In a spring-applied holding brake, this plate is pushed against a friction disc by springs and pulled back by a magnet. Angles and radii are from the shaft axis.
- Magnet: 45 mm across, coil groove from 23 to 33 mm diameter; stroke 0.15 mm new, 0.28 worn.
- Six springs, 3.6 mm across, at radius 19.5, 90°, 105°, 210°, 225°, 330° and 345°, 141 N in all.
- Disc rubs between 24 and 33.6 mm diameter; this plate takes 0.8 N m from it.
- Three fixed posts, 4.45 mm across, radius 19.5, at 6°, 126° and 246° guide it and stop it turning, with at most 0.35° of play.
- A turning hub neck, 11 mm across, reaches through the middle.
- Three screw heads, 4.5 mm across, at radius 19.5, 27°, 147° and 267°.
- Leads 3 mm deep radially at radius 21, spanning 36° about 300°.
- Bore of the surrounding housing: 46 mm. 1,000 a year.

The plate is part of the magnet's circuit, so it is plain S235 steel and as wide as the magnet, 45 mm. At 2.8 mm thick it offers π x 23 x 2.8 = 202 mm² of iron at the inner edge of the coil groove. The pole face inside that has about 300 mm², so this ring saturates first and a thinner plate would lose pull.

The outline is laser-cut: a 12 mm bore that clears the hub neck by 0.5 mm, three scallops 5.2 mm wide round the screw heads, and a channel in the rim for the leads.

Three guide holes of 4.55 mm run on the posts. Their 0.1 mm of play at 19.5 mm radius is 0.29°, so they are reamed in a jig, not left as cut. Each post takes only 0.8 / 0.0195 / 3 = 14 N. Both faces are ground, because the whole stroke is 0.15 mm, and the plate is blackened against rust. It is ordered dry, without the oil that usually follows: oil would get on the disc and cut the braking torque. Dry blackening only slows rust.

The model, in FreeCAD:

```python
"""Brake armature."""

import math

import FreeCAD as App
import Part
from FreeCAD import Vector


def polar(radius, angle):
    return Vector(radius * math.cos(math.radians(angle)), radius * math.sin(math.radians(angle)), 0)


LEAD_WAY_SPAN = 28
MOTOR_LEADS_ANGLE = 300
BRAKE_D = 45
CHANNEL_R, CHANNEL_W = 22, 6  # the sleeved leads pass the brake in this channel
BRAKE_R = 19.5
SCALLOP_W = 5.2
BRAKE_SCREW_ANGLES = [(MOTOR_LEADS_ANGLE + 87 + 120 * k) % 360 for k in range(3)]
SPACER_ANGLES = [(MOTOR_LEADS_ANGLE + 66 + 120 * k) % 360 for k in range(3)]
SPACERS = [polar(BRAKE_R, a) for a in SPACER_ANGLES]
BRAKE_PLATE_T = 2.8
ARMATURE_BORE = 12
GUIDE_D = 4.55


def lead_way_face(angle, width, radius):
    start, end = angle - LEAD_WAY_SPAN / 2, angle + LEAD_WAY_SPAN / 2
    inner, outer = radius - width / 2, radius + width / 2
    arcs = [
        Part.Arc(polar(outer, start), polar(outer, angle), polar(outer, end)),
        Part.Arc(polar(outer, end), polar(radius, end) + polar(width / 2, end + 90), polar(inner, end)),
        Part.Arc(polar(inner, end), polar(inner, angle), polar(inner, start)),
        Part.Arc(polar(inner, start), polar(radius, start) + polar(width / 2, start - 90), polar(outer, start)),
    ]
    return Part.Face(Part.Wire([arc.toShape() for arc in arcs]))


def rim_notch_faces(width, angles):
    """Notches from the brake's screw circle out through its rim."""
    top = Vector(BRAKE_R, width / 2, 0)
    bottom = Vector(BRAKE_R, -width / 2, 0)
    round_end = Part.Arc(top, Vector(BRAKE_R - width / 2, 0, 0), bottom).toShape()
    sides = Part.makePolygon([
        bottom,
        Vector(BRAKE_R + width, -width / 2, 0),
        Vector(BRAKE_R + width, width / 2, 0),
        top,
    ])
    notch = Part.Face(Part.Wire([round_end] + sides.Edges))
    return [notch.rotated(Vector(0, 0, 0), Vector(0, 0, 1), a) for a in angles]


def brake_plate(bore):
    """With the channel for the leads, and scallops through which the mounting screws go."""
    plate = Part.makeCylinder(BRAKE_D / 2, BRAKE_PLATE_T)
    # the seam of the rim falls in the channel
    plate.rotate(Vector(0, 0, 0), Vector(0, 0, 1), MOTOR_LEADS_ANGLE)
    plate = plate.cut(Part.makeCylinder(bore / 2, BRAKE_PLATE_T))
    openings = [lead_way_face(MOTOR_LEADS_ANGLE, CHANNEL_W, CHANNEL_R)]
    openings += rim_notch_faces(SCALLOP_W, BRAKE_SCREW_ANGLES)
    for face in openings:
        plate = plate.cut(face.extrude(Vector(0, 0, BRAKE_PLATE_T)))
    return plate


armature = brake_plate(ARMATURE_BORE)
for spacer in SPACERS:  # the spacers take the braking torque here
    armature = armature.cut(Part.makeCylinder(GUIDE_D / 2, BRAKE_PLATE_T, spacer))

result = armature.removeSplitter()
Part.show(result)
```
